- Joins a pool cleaner's feed hose to the top of its water pipe.
- Datum: the pipe's end face, height 0.
- Below: a plain round ASA neck, 14 mm outside and 10.6 mm bore, free for 30 mm down from its end.
- Above: a G 3/8 male stud, 12 mm long, that seals on its face. The owner tightens it with one spanner and holds this part with another.
- The hose pulls with 60 N upward, rearward or sideways at height 14, with up to 2.6 bar inside.
- Chlorinated water, sun, 5 to 45 °C.
- 100,000 a year.

A threaded mouth on the long pipe would burden its mould with an unscrewing core. As a small separate piece, the connector takes that core alone. It is moulded in ASA, so it can be cemented to an ASA neck.

The socket reaches 11 mm down the neck, with about 0.04 mm of radial room for cement at its inner end. Its area is π × 14 × 11 = 484 mm². Pressure on the thread adds 57 N to an upward pull of 60 N, so the joint shears at only 0.24 MPa. A sideways pull presses the socket's ends on the neck with about 6 × 60 × 19.5 / (14 × 11²) = 4 MPa.

The G 3/8 thread is 13 mm deep, so the 12 mm stud seats on the face before it bottoms. Flats of 24 mm suit a standard spanner and leave 3.5 mm of wall around the thread. Below it a 10.6 mm passage matches the pipe, and the shoulder stops the part on the neck's end.

The part in FreeCAD (millimetres):

```python
"""Feed connector."""

import math
import FreeCAD as App
import Part
from FreeCAD import Vector

BORE_DRAFT = 0.6
MAST_NECK = 14
MAST_END = 320
MAST_TOP = 336


def lean(height, angle):
    """What a drafted face moves over a height."""
    return abs(height) * math.tan(math.radians(angle))


def turned(points):
    """A piece that is round about Z, from its half section (radius, height)."""
    corners = [Vector(r, 0, z) for r, z in points]
    face = Part.Face(Part.makePolygon(corners + corners[:1]))
    return face.revolve(Vector(0, 0, 0), Vector(0, 0, 1), 360)


def hexagon(flats, z):
    """A hexagonal outline at a height, by its size across flats, with a corner on +x."""
    r = flats / math.sqrt(3)
    corners = [Vector(r * math.cos(k * math.pi / 3), r * math.sin(k * math.pi / 3), z) for k in range(6)]
    return Part.makePolygon(corners + corners[:1])


G38 = 16.662
G38_DEPTH = 13
NUT_FLATS, NUT_D = 24, 25.4


def make_feed_connector():
    """Cemented on the mast's neck; the feed hose's swivel screws into its moulded G 3/8 mouth and seals on its face, while a spanner holds its flats."""
    top, root, neck = MAST_TOP - MAST_END, MAST_TOP - MAST_END - G38_DEPTH, MAST_NECK / 2 + 0.04
    body = turned([
        (neck + 0.1, -11),
        (8.6, -11),
        (9.3, -7),
        (9.5, 0),
        (NUT_D / 2 - 1, 0.6),
        (NUT_D / 2 - 0.2, 1.4),
        (NUT_D / 2, top),
        (G38 / 2 + lean(G38_DEPTH, 0.52), top),
        (G38 / 2, root),
        (5.3, root - 1),
        (5.3, 0),
        (neck, 0),
    ])
    low_flats = NUT_FLATS - 2 * lean(top + 11, BORE_DRAFT)
    flats = Part.makeLoft([hexagon(NUT_FLATS, top), hexagon(low_flats, -11)], True, True)
    return body.common(flats).removeSplitter()


result = make_feed_connector()
Part.show(result)
```
